Design the guide on which a robot's sprung nose castor slides up and down. Two stand side by side, 130 mm apart, and hang from a steel plate 15 mm thick that is tapped M12 right through. A 14 mm hole continues above it.

The castor's beam runs on them in plastic bushes of 16.04 mm bore with 24 mm flanges. It measures 27 mm over the flanges and must travel 43 mm, from a stop at the bottom to the plate. The plate is welded, so the axes may be 0.3 mm out against the bushes, and the beam must still run free.

The castor carries 380 N when fully up, 23 mm off the guides' plane, with a third as much drag at the floor, 94 mm below the plate. That bends each guide with 10 N m at the plate's face. Nothing may reach more than 89 mm below that face. Floor water and detergent splash it. Yearly need: 400.

The beam's 27 mm and its 43 mm of travel add up to a shoulder 70 mm long. I turn it to 15.7 mm, which leaves 0.34 mm of play in the bush, just over the 0.3 mm of scatter. A shoulder ground close to 16 would jam.

The bolt is stainless 304 from 22 mm hexagon bar, so the head needs no milling. The head is 11 mm high, stops the bushes' flanges and ends 81 mm below the plate. Shoulder, seat and thread are turned in one chucking, with a centre hole in the thread's end for the tailstock, so they run true to each other.

The M12 end is 18 mm long and passes 3 mm into the clearance hole above. A relief 9.4 mm across lets the shoulder seat squarely. It is also the weakest section: 10 N m gives 32 × 10,000 / (π × 9.4³) = 123 MPa, below the steel's yield of about 200 even without help from the tightened seat.

CAD program (CadQuery, mm):

```python
"""Nose bolt. A shoulder bolt from hexagon bar, on which the nose castor's beam slides.

z = 0 is the plate's lower face, and z points down, toward the head.
"""

import math
import cadquery as cq

CENTRE_HOLE = 3
NOSE_BOLT_L = 70
NOSE_BOLT_PLAY = 0.3  # in its bushes: it takes up the scatter of the welded guide plate
NOSE_THREAD, NOSE_RELIEF, NOSE_BOLT_HEAD = (12, 18), (9.4, 3.5), (22, 11)  # across and long, of each
SWING_BUSH = (16, 18, 12, 24)


def tan(degrees):
    return math.tan(math.radians(degrees))


(thread, reach), (neck, relief), (flats, high) = NOSE_THREAD, NOSE_RELIEF, NOSE_BOLT_HEAD
r, t, top, c = (SWING_BUSH[0] - NOSE_BOLT_PLAY) / 2, thread / 2, NOSE_BOLT_L + high, 1.2

profile = [
    (0, CENTRE_HOLE - reach), (CENTRE_HOLE * tan(30), -reach),
    (t - c, -reach), (t, c - reach), (t, -relief), (neck / 2, -relief), (neck / 2, 0),
    (r - 0.3, 0), (r, 0.3), (r, NOSE_BOLT_L),
    (flats, NOSE_BOLT_L), (flats, top - (flats / 2 + 0.5) * tan(30)), (flats / 2 - 0.5, top), (0, top),
]
hexagon = (
    cq.Workplane("XY", origin=(0, 0, -reach))
    .polygon(6, flats / math.cos(math.radians(30)))
    .extrude(reach + top)
)
bolt = (
    cq.Workplane("XZ")
    .polyline(profile)
    .close()
    .revolve(360, (0, 0, 0), (0, 1, 0))
    .intersect(hexagon)
)

result = bolt
```
